We need the left-hand wall that carries one of the two motors of a harvester head's centre feed roller. 300 a year.

Measure x from the head's middle plane, y back from the stem face, z up from the saw box's underside. The wall joins a bottom plate (top at z 255), a plate above (underside at z 600), a back wall (y 330) and a face plate in front (y 8 here, sloping 9 degrees). Inside, an 8 mm partition is welded to it too, at y 12 to 70 and z 565 to 573. Four hoses, one of 24 mm and three of 12 mm, pass through the wall within y 225 to 295 and z 390 to 555.

The motor mounts from outside. Its face must lie at x 129, its axis at y 107, z 410. It has a 100 mm pilot, a 144 mm square flange and four M12 screws on a 114 mm square. The shaft must line up with a motor opposite. The roller's end is at x 96.

The motor's torque is 640 Nm. Two lugs of a knife cylinder also stand on the outer face, at y 257 to 323 and z 267 to 333, and press squarely on it with up to 33 kN and push it backward with up to 40 kN.

The motor's face has to be true after everything round it has been welded. I cut the wall from 20 mm S355 plate by laser, then face, bore and tap the motor's seat in the finished frame, so that both shafts line up whatever the welds have pulled.

The plate stands from x 110 to 130, 14 mm clear of the roller. Its seat is 152 mm square, 4 mm larger than the flange all round, and sunk 1 mm so that there is metal to clean up. That leaves 19 mm for the M12 threads, about 1.6 diameters. The torque puts 640 / (4 × 0.081) = 2 kN on each screw.

The cylinder's lugs start only 12 mm above the bottom plate, which backs the wall there. I keep the window, 70 × 165 mm, above them from z 390; it lets the four hoses through and takes out 1.7 kg. Four small holes hold the wall steady while it is faced. The upper two lie at z 540. At z 565 the front one would open inside at the partition's corner, where the partition and its weld would partly close it; now its edge is 21 mm under the partition.

The part in CadQuery (millimetres):

```python
"""Left roller wall. Here x is the brief's y, y is the brief's z reversed (z 410 lies at y -410), and z runs outward from the inner face at the brief's x 110."""

import math
import cadquery as cq

FACE_T, FACE_FLAT, FACE_ANGLE, FACE_RADIUS = 12, 82, 9, 24
BOTTOM_Z, BOTTOM_T = 235, 20
LUG_Z = 600
BOTTOM_TOP = BOTTOM_Z + BOTTOM_T
ROLLER_WALL_X, ROLLER_WALL_T = 110, 20
BACK_Y = 330
GAP = 0.2  # a side, where one welded piece sits in or round another
LEAD_IN = 0.5
CENTRE_Y = 107
CENTRE_Z = 410
CENTRE_SEAT = 152
CENTRE_SINK = 1
CENTRE_PILOT = 100
CENTRE_BOLTS = 57


def oblong(x0, y0, x1, y1, z, t, r=None):
    """A block of thickness t standing on z, its upright edges rounded by r."""
    block = cq.Workplane("XY", origin=(x0, y0, z)).rect(x1 - x0, y1 - y0, centered=False).extrude(t)
    return block.edges("|Z").fillet(r) if r else block


def neutral(radius, t):
    return 0.38 if radius <= t else 0.43 if radius <= 3 * t else 0.5


def allowance(angle, radius, t):
    return math.radians(abs(angle)) * (radius + neutral(radius, t) * t)


def face_back(x):
    """The point at x on the back of the face plate."""
    knee = FACE_FLAT - allowance(FACE_ANGLE, FACE_RADIUS, FACE_T) / 2 + (FACE_RADIUS + FACE_T) * math.tan(math.radians(FACE_ANGLE / 2))
    return x, FACE_T + GAP - max(abs(x) - knee, 0) * math.tan(math.radians(FACE_ANGLE))


def centre_bolts(y=0, z=0):
    return [(y + a * CENTRE_BOLTS, z + b * CENTRE_BOLTS) for a in (-1, 1) for b in (-1, 1)]


JIG_HOLES = [(y, z) for y in (70, 200) for z in (285, 540)]  # hold a wall while it is faced; clear of the partition and its weld

half = CENTRE_SEAT / 2
seat_z = ROLLER_WALL_T - CENTRE_SINK
wall = (
    oblong(face_back(ROLLER_WALL_X)[1], BOTTOM_TOP, BACK_Y, LUG_Z, 0, ROLLER_WALL_T)
    .cut(oblong(225, 390, 295, 555, 0, ROLLER_WALL_T, 25))
    .cut(oblong(CENTRE_Y - half, CENTRE_Z - half, CENTRE_Y + half, CENTRE_Z + half, seat_z, CENTRE_SINK, 12))
    .copyWorkplane(cq.Workplane("XY", origin=(0, 0, seat_z)))
    .pushPoints([(CENTRE_Y, CENTRE_Z)])
    .cskHole(CENTRE_PILOT, CENTRE_PILOT + 2 * LEAD_IN, 90)
    .copyWorkplane(cq.Workplane("XY", origin=(0, 0, ROLLER_WALL_T)))
    .pushPoints(centre_bolts(CENTRE_Y, CENTRE_Z))
    .hole(12)
    .copyWorkplane(cq.Workplane("XY", origin=(0, 0, ROLLER_WALL_T)))
    .pushPoints(JIG_HOLES)
    .hole(6.8)
)

result = wall.mirror("XZ")
```
